Design the seal for a small oval piston that closes a gripper's jaws with air at 5 bar, always from the same side. The hard anodised bore is 18 x 10 mm. The piston's groove is 2.5 mm wide and its floor is an oval of 14.4 x 6.4 mm. The stroke is at most 4 mm, and a spring returns the piston with only 8.8 N, so drag matters more than anything else. The seal is greased once, then sees dry air at 5 to 50 °C for 2 million strokes. The gripper takes two, which makes 3,000 a year.

Pressure comes from one side only, so a cup with two lips does the work: the air spreads the lips, and when it is vented they press lightly. That suits a return force of 8.8 N better than a solid ring squeezed all the time.

As moulded, the outer lip stands just 0.1 mm over the bore. On the piston, the groove's floor also pushes the inner lip out by 0.3 mm, and the outer lip tends to follow. Floor and bore together thus squeeze the lips by 0.4 mm, 18% of the 2.2 mm across them, and the drag comes from all of that. The ring is 2.3 mm wide, which leaves 0.2 mm in the groove, and its inner lip is about 5% short round the groove's floor, so it stays in place. A hollow 1.1 mm deep makes the lips supple.

It is compression moulded in nitrile, which suits grease and 50 °C. Both lips are bevelled back to a blunt nose where the mould parts, so any flash lies clear of the two sealing edges. Drag and life are still to be tested.

The part in FreeCAD (millimetres):

```python
"""Piston seal."""

import FreeCAD as App
import Part
from FreeCAD import Vector

BORE_L = 18
BORE_W = 10
GROOVE_R = 3.2
SEAL_W, SEAL_HEEL_R, SEAL_LIP_R, SEAL_GRIP_R = 2.3, 4.65, 5.1, 2.9  # stretched 5% on the groove; the lips are squeezed 18%
SEAL_BEVEL, SEAL_NOSE_W = (0.2, 0.35), 0.5  # each lip is bevelled back to a nose, which takes the mould's seam and seals nothing
SEAL_HOLLOW_W, SEAL_HOLLOW_DEPTH = 0.4, 1.1

straight = BORE_L - BORE_W
middle = (SEAL_GRIP_R + SEAL_LIP_R + GROOVE_R + SEAL_HEEL_R) / 4
back, edge_z = SEAL_BEVEL
inner, outer = SEAL_GRIP_R + back, SEAL_LIP_R - back

points = [(SEAL_GRIP_R, edge_z), (inner, 0), (inner + SEAL_NOSE_W, 0), (middle - SEAL_HOLLOW_W / 2, SEAL_HOLLOW_DEPTH),
          (middle + SEAL_HOLLOW_W / 2, SEAL_HOLLOW_DEPTH), (outer - SEAL_NOSE_W, 0), (outer, 0), (SEAL_LIP_R, edge_z),
          (SEAL_HEEL_R, SEAL_W), (GROOVE_R, SEAL_W)]
cup = Part.Face(Part.makePolygon([Vector(straight / 2, y, z) for y, z in points + points[:1]]))

end = cup.revolve(Vector(straight / 2, 0, 0), Vector(0, 0, -1), 180)
side = cup.extrude(Vector(-straight, 0, 0))
other_end = end.rotated(Vector(0, 0, 0), Vector(0, 0, 1), 180)
other_side = side.rotated(Vector(0, 0, 0), Vector(0, 0, 1), 180)
seal = end.multiFuse([side, other_end, other_side]).removeSplitter()

result = seal
Part.show(result)
```
